The hollow foot of a robot's base needs closing underneath, where it stands on a welding table.
- Datum: the base's axis and its table face.
- The cover lies in a recess 2.2 mm deep. Its outline is a circle of 59 mm radius joined with four circles of 33.8 mm radius, centred 36 mm out at 0°, 90°, 180° and 270°; the inner corners have 3 mm radius.
- Four M3 threads lie 54.5 mm out, at 45° and every 90° from there.
- A foam seal, bonded to the cover, presses on it just inside the screws.
- Nothing may stand below the table face, or the base will rock.
- Dust and splashes, IP54. No other load.
- 5,000 a year.

The plate only has to press foam evenly and stay clear of the table. I stamp it from 2 mm 5052-H32 sheet: the lobed outline comes out in one stroke, and 5,000 a year repay a simple die.

In the 2.2 mm recess it sits 0.2 mm above the table. The outline is 0.3 mm smaller than the recess all round, so it drops in without fitting.

The four 3.4 mm holes are drilled and countersunk to 6.4 mm, because a raised screw head would touch the table. An M3 countersunk head is 5.5 mm wide, but it has a short straight rim, and its cone needs a 6.3 mm countersink to sink flush. In 5.5 mm it would stand up to (6.3 - 5.5) / 2 = 0.4 mm proud of the cover, which is 0.2 mm below the table face, and the base would rock. In 6.4 mm it lies (6.4 - 6.3) / 2 = 0.05 mm inside the cover's face; anything from 6.3 to 6.5 mm will do. The cover rests on the solid seat round the screws, which stops it at the right height and keeps the foam from being crushed.

CAD program (FreeCAD, mm):

```python
"""Base cover. Z = 0 is its underside, which lies 0.2 mm above the table face; Z points up into the base."""

import math
import FreeCAD as App
import Part
from FreeCAD import Vector

COVER_SINK = 6.4  # the cone of an M3 head needs 6.3, though its rim is only 5.5 wide
BASE_LOBE_R = 30
BASE_LOBE_AT = 36
COVER_R = 59
COVER_T = 2
COVER_PLAY = 0.3
COVER_SCREW_R = 54.5
BASE_GASKET_W = 3.5


def polar(r, angle, z=0):
    turn = App.Rotation(Vector(0, 0, 1), angle)
    return App.Placement(turn.multVec(Vector(r, 0, z)), turn)


def circle_of(count, r, z, first=None):
    """Evenly spaced places; the first stands half a step from X unless it is given."""
    return [polar(r, (180 / count if first is None else first) + k * 360 / count, z) for k in range(count)]


def lobed(middle_r, lobe_r, corner):
    """The outline of the base's hollow, or one that runs round it."""
    # Points of one lobe, seen from its own centre
    middle = Vector(-BASE_LOBE_AT, 0, 0)
    reach = middle_r + corner
    angle = math.degrees(math.acos(
        (reach**2 + BASE_LOBE_AT**2 - (lobe_r + corner)**2) / (2 * BASE_LOBE_AT * reach)))
    centre = middle + polar(reach, angle).Base
    on_lobe = centre * (lobe_r / (lobe_r + corner))
    on_middle = middle + polar(middle_r, angle).Base
    bend = centre + ((on_lobe + on_middle) * 0.5 - centre).normalize() * corner

    def below(p):
        return Vector(p.x, -p.y, 0)

    arcs = [
        (below(on_middle), below(bend), below(on_lobe)),
        (below(on_lobe), Vector(lobe_r, 0, 0), on_lobe),
        (on_lobe, bend, on_middle),
        (on_middle, middle + polar(middle_r, 45).Base, middle + polar(middle_r, 90 - angle).Base),
    ]
    edges = []
    for place in circle_of(4, BASE_LOBE_AT, 0, 0):
        for arc in arcs:
            edges.append(Part.Arc(*[place.multVec(p) for p in arc]).toShape())
    return Part.Face(Part.Wire(edges))


def cover_sketch(inset=0):
    return lobed(COVER_R - inset, BASE_LOBE_R + BASE_GASKET_W + COVER_PLAY - inset, 3 + inset)


def cover_screws(z):
    return [place.Base for place in circle_of(4, COVER_SCREW_R, z)]


cover = cover_sketch(COVER_PLAY).extrude(Vector(0, 0, COVER_T))
for place in cover_screws(0):
    cover = cover.cut(Part.makeCylinder(3.4 / 2, COVER_T, place))
    cover = cover.cut(Part.makeCone(COVER_SINK / 2, COVER_SINK / 2 - 1.6, 1.6, place))

result = cover
Part.show(result)
```
